Needed: 100,000 a year of the small sliding piece that blocks a latch's handle when the key is turned.

Datum is the handle's axis, with y along the slide; heights count down from the piece's top.

- It slides in a 6.2 × 6.2 mm window right across the handle's Ø14.85 stem.
- The fixed barrel round the stem has a Ø15 bore and, towards +y, a window 6.6 wide and 6.8 high. Locked, the piece must stand at least 1.5 mm in it, but stay within radius 10.
- Unlocked, it must lie wholly inside the stem.
- A Ø4.5 pin moves it. The pin reaches 2 mm below the top and circles the axis at radius 1.2, at y +1.2 when locked and −1.2 when unlocked.
- The handle may be forced with 10 N·m while locked.
- It is greased and out of the rain.

The pin's circle gives a stroke of 2.4 mm, and everything follows from that. Thrown, the round nose reaches radius 9.1, which is 1.6 mm into the barrel. Withdrawn, it stands at 6.7, about 0.7 mm inside the stem's surface. The back end lies at y −4, so it too stays inside when the bolt draws back.

The section is 6 × 6 mm. At 10 N·m the side of the nose takes about 1,330 N over some 9 mm², or 148 MPa, which die-cast zinc bears below its yield of about 210. The pin's slot stops short of the nose, so the loaded end is solid.

The slot runs right across, 4.7 mm wide and 2.4 mm deep. The pin can swing sideways in it with 0.2 mm of play and never touches its floor.

Slot and sides have draft and open one way, so the piece comes finished from a simple die and is only tumbled.

The part in CadQuery (millimetres):

```python
"""Bolt."""

import cadquery as cq

DRAFT, CORE_DRAFT = 1, 0.6  # on short or machined cast walls; on those that guide as cast
PLAY = 0.2  # between cast faces that slide, both sides together
THREAD_D = 22
BOLT_W, BOLT_H, BOLT_REACH, BOLT_BACK = 6, 6, 9.1, 4
PIN_D, PIN_L, THROW = 4.5, 2.4, 1.2  # the off-centre pin that moves the bolt; it starts 0.4 above the bolt's top

plan = (
    cq.Sketch()
    .circle(BOLT_REACH)
    .push([(0, THREAD_D / 2 - BOLT_BACK)])
    .rect(BOLT_W, THREAD_D, mode="i")
    .reset()
    .vertices()
    .fillet(0.3)
    .reset()
)
bolt = (
    cq.Workplane("XY", origin=(0, 0, -BOLT_H))
    .placeSketch(plan)
    .extrude(BOLT_H, taper=CORE_DRAFT)
)

# slot for the pin
slot = (
    cq.Workplane("XY", origin=(0, THROW, -PIN_L))
    .rect(2 * BOLT_W, PIN_D + PLAY)
    .extrude(PIN_L, taper=-DRAFT)
)

result = bolt.cut(slot)
```
